Grease and dust must be kept apart where a robot's forearm rolls on its reducer, by a 100 × 120 × 12 lip seal that needs a fixed housing. Taking the reducer's flange face as datum, a 115 mm spigot rises 13 mm from it, the turning seal track of 100 mm runs from 14 mm up, and a turning flange 147 mm across begins at 33 mm. Twelve M5 screws on a 134 mm circle go on through the reducer's flange, 11 mm thick, into an aluminium casting 147 mm across, and should also hold this piece; 300 are wanted a year, and mass counts, as the joint is carried at the end of an arm.

One stepped bore does both jobs. Its first 14 mm, at 115, centre the ring on the reducer's spigot. A 4 mm lip at 108 then backs the seal and clears the turning track by 4 mm all round, and a 120 mm seat, 13 deep, takes the seal.

The ring is 31 mm high, which leaves a 2 mm gap to the turning flange. Its outside of 147 runs flush with the parts on either side.

The screws clamp ring and reducer together. No O-ring lies between them, so the ring's face gets a bead of liquid sealant inside the screw holes before it goes on; otherwise grease would creep past the spigot and out along the screws. Counterbores 8 mm deep hide the heads and leave 23 mm under them, so an M5 × 50 still goes 50 − 23 − 11 = 16 mm into the casting, over three diameters.

Nothing rubs on the ring itself, so it needs no hard steel. Aluminium 6061-T6 weighs a third as much. Turning from tube wastes little of the large bore.

The part in FreeCAD (millimetres):

```python
"""Seal ring."""

import math
import FreeCAD as App
import Part
from FreeCAD import Vector

CLEARANCE = {3: 3.4, 4: 4.5, 5: 5.5, 6: 6.6, 8: 9, 10: 11, 12: 13.5, 16: 18}
COUNTERBORE = {3: 6.5, 4: 8, 5: 10, 6: 11, 8: 15, 10: 18, 12: 20, 16: 36}
LEAD_IN = 0.5


def polar(radius, angle, centre=(0, 0)):
    return centre[0] + radius * math.cos(math.radians(angle)), centre[1] + radius * math.sin(math.radians(angle))


def circle(d, count, start=90):
    return tuple(polar(d / 2, start + 360 * k / count) for k in range(count))


ROLL_SEAL = (100, 120, 12)
BARREL = (147, 160, 230)  # diameter, from, to
FRONT = 115
FLANGE = (147, 16, 27)  # diameter, from, to
M = 5
GRIP = 34
POINTS = circle(134, 12, 15)
SEAT = FLANGE[1] - FLANGE[2]


def revolved(points):
    """Turns a section (r, z) about the z axis."""
    corners = [Vector(r, 0, z) for r, z in points]
    section = Part.Face(Part.makePolygon(corners + corners[:1]))
    return section.revolve(Vector(0, 0, 0), Vector(0, 0, 1), 360)


def rod(d, start, end, points=((0, 0),)):
    return [Part.makeCylinder(d / 2, end - start, Vector(x, y, start)) for x, y in points]


def cleared(shape, sunk=0):
    """Clearance holes through the grip, and counterbores so far above it."""
    shape = shape.cut(rod(CLEARANCE[M], SEAT, SEAT + GRIP, POINTS))
    if sunk:
        shape = shape.cut(rod(COUNTERBORE[M], SEAT + GRIP, SEAT + GRIP + sunk, POINTS))
    return shape


# One side (r, z) of a turned piece, with a lead-in on each edge that stands out.
outside = [
    (BARREL[0] / 2 - LEAD_IN, 0),
    (BARREL[0] / 2, LEAD_IN),
    (BARREL[0] / 2, 31 - LEAD_IN),
    (BARREL[0] / 2 - LEAD_IN, 31),
]
inside = [
    (FRONT / 2 + LEAD_IN, 0),
    (FRONT / 2, LEAD_IN),
    (FRONT / 2, 14),
    (108 / 2 + LEAD_IN, 14),
    (108 / 2, 14 + LEAD_IN),
    (108 / 2, 18 - LEAD_IN),
    (108 / 2 + LEAD_IN, 18),
    (ROLL_SEAL[1] / 2, 18),
    (ROLL_SEAL[1] / 2, 31 - LEAD_IN),
    (ROLL_SEAL[1] / 2 + LEAD_IN, 31),
]

ring = revolved(outside + inside[::-1])
ring = cleared(ring, 10)

result = ring.removeSplitter()
Part.show(result)
```
